Please close the top of a soldering robot's head. A motor's rear shaft comes out there and carries a hand knob.

Datum: middle of the head's rear edge, on the top face of its frame; x forward, y to the side. The frame is 104 mm wide as far as x = 68, then narrows evenly to 60 mm at x = 105. It has M3 threads, 11 mm deep, at x 52, y ±45 and at x 101, y ±22.

The shaft's axis is at x 24, y -8. Round it sits a brake of 39 mm diameter, whose top stands 2 mm above the frame. The knob's hub, 10 mm in diameter, begins 4 mm above the frame. Its 24 mm grip begins 14 mm above.

Flux may drip on it and hands will touch it. 200 a year.

The brake stands 2 mm into the lid's space, so flat sheet would need a large hole there. I mill the lid 5 mm thick from aluminium plate and sink a 40 mm pocket 2.5 mm into its underside. That leaves 0.5 mm above and around the brake.

Only 2.5 mm of metal remains over the pocket. A boss of 16 mm diameter, 2 mm high, thickens it round the shaft's hole. It also lifts the hole's rim, so a few drops of flux on the lid beside it don't run into the brake. The knob's grip reaches 4 mm beyond the boss all round, so flux that drips off the grip lands beside it. A boss of 30 mm would reach 3 mm beyond the grip: these drops would land on it and could run into the hole. The 2.5 mm of metal over the pocket bears a hand's push without the wider boss. The hole is 11 mm, 0.5 mm clear of the knob's hub all round, and the boss ends 7 mm below the grip.

The outline follows the frame, with 2.5 mm radii at the four front corners. Four M3 screws hold the lid. It is anodised against flux and handling. As hands touch the lid, the edges of its outline and boss have 0.3 mm chamfers; the pocket and the screw holes are deburred before anodising.

CAD program (CadQuery, mm):

```python
"""Head top. The origin lies 201 mm below the brief's datum: the frame's top face is at z = 201."""

import cadquery as cq

THIN = 1
BEND_R = 1.5
BOTH = (-1, 1)
CLEARANCE = {3: 3.4, 4: 4.5, 5: 5.5, 6: 6.6, 8: 9}

HEAD_H = 201
HEAD_NOSE = ((68, 52), (105, 30))
TOP_PLATE_T = 5
TOP_BOSS_H = 2
TOP_EDGE = 0.3  # chamfer of the edges that hands touch
TOP_POINTS = [(x, s * y) for x, y in ((52, 45), (101, 22)) for s in BOTH]
Z_AXIS = (24, -8)
Z_BRAKE = (39, 12)


def mirrored(*corners):
    """Corners on the +y side, then the same on the -y side."""
    return [*corners, *[(x, -y) for x, y in reversed(corners)]]


base = cq.Workplane("XY", origin=(0, 0, HEAD_H))

top = (
    base.polyline(mirrored((0, HEAD_NOSE[0][1]), *HEAD_NOSE))
    .close()
    .extrude(TOP_PLATE_T)
    .edges("|Z and (not <X)")
    .fillet(THIN + BEND_R)
)
# the outline above and below, and the two upright rear corners; the front ones are round
top = top.edges("<X or <Z or >Z").chamfer(TOP_EDGE)

# flux off the knob's grip lands beside it
boss = base.workplane(offset=TOP_PLATE_T).center(*Z_AXIS).circle(16 / 2).extrude(TOP_BOSS_H)
bore = base.center(*Z_AXIS).circle(11 / 2).extrude(TOP_PLATE_T + TOP_BOSS_H)
brake = base.center(*Z_AXIS).circle((Z_BRAKE[0] + 1) / 2).extrude(2.5)  # room for the brake
screw_holes = base.pushPoints(TOP_POINTS).circle(CLEARANCE[3] / 2).extrude(TOP_PLATE_T)

top = top.union(boss).cut(bore).cut(brake).cut(screw_holes)
top = top.edges(">Z").chamfer(TOP_EDGE)  # the boss

result = top
```
